On a café robot's arm, neighbouring links are held by a ring of radial screws. A removable cover keeps milk out of the screw heads and makes the seam look finished.

- Seat: a Ø94 cylinder, 10.5 mm wide, between two shoulders of Ø96.
- Ten M4 countersunk heads, Ø9, lie in the middle of the seat. Their centres are 0.1 mm below its surface; as the seat is round and the heads are flat, two edges of each stand up to 0.1 mm proud.
- The cover goes on after the screws are tight. It may have to pass over the next joint, whose girth is about 430 mm.
- A technician takes it off and reuses it.
- It meets milk fat, coffee and cleaner.
- 1,200 a year.

The cover has to be endless to stay tidy, yet pass a girth of 430 mm. Its own inner girth is 283 mm, so it stretches by 52 %, which rubber does easily and a plastic or metal ring cannot. NBR also stands milk fat. It is moulded as a plain ring.

Inside it is Ø90, 4 mm under the seat. Outside it is Ø92.4 as moulded; once stretched it stands about 0.2 mm proud of the shoulders.

It grips without glue, by a stretch of about 4 % on the seat. An inside only 0.4 mm under the seat would give 0.4 %, and a moulding tolerance of half a millimetre, or some 30 K of warming, would take that up and leave it slack. Both together take about 1 %, so some 3 % is left. It is moulded 10.5 mm wide, as the stretch narrows it to about 10.3 mm.

At 10.3 mm wide it leaves 0.1 mm to each shoulder and laps about 0.7 mm past the screw heads on either side. The section is flat, with no ribs or lips, so it can go on either way round.

The model, in OpenSCAD:

```openscad
// Large band.

$fn = 256;
eps = 0.01;

NECK = 96;  // diameter of the shoulders
BAND = 10.5;  // width of the seat between them
BAND_WALL = 1;  // depth of the band's seat
BAND_STRETCH = 4;  // the band is moulded so far under the seat's diameter
BAND_THICK = 1.2;  // and so thick
LIP = NECK - 2 * BAND_WALL;  // the band's seat, and the screw ring under it

inside = LIP - BAND_STRETCH;  // drawn as moulded
outside = inside + 2 * BAND_THICK;
z0 = -BAND / 2;  // the stretch narrows it, which leaves 0.1 to each shoulder
z1 = BAND / 2;

module disc(d, z0, z1) {
    translate([0, 0, z0])
        cylinder(d = d, h = z1 - z0);
}

difference() {
    disc(outside, z0, z1);
    disc(inside, z0 - eps, z1 + eps);
}
```
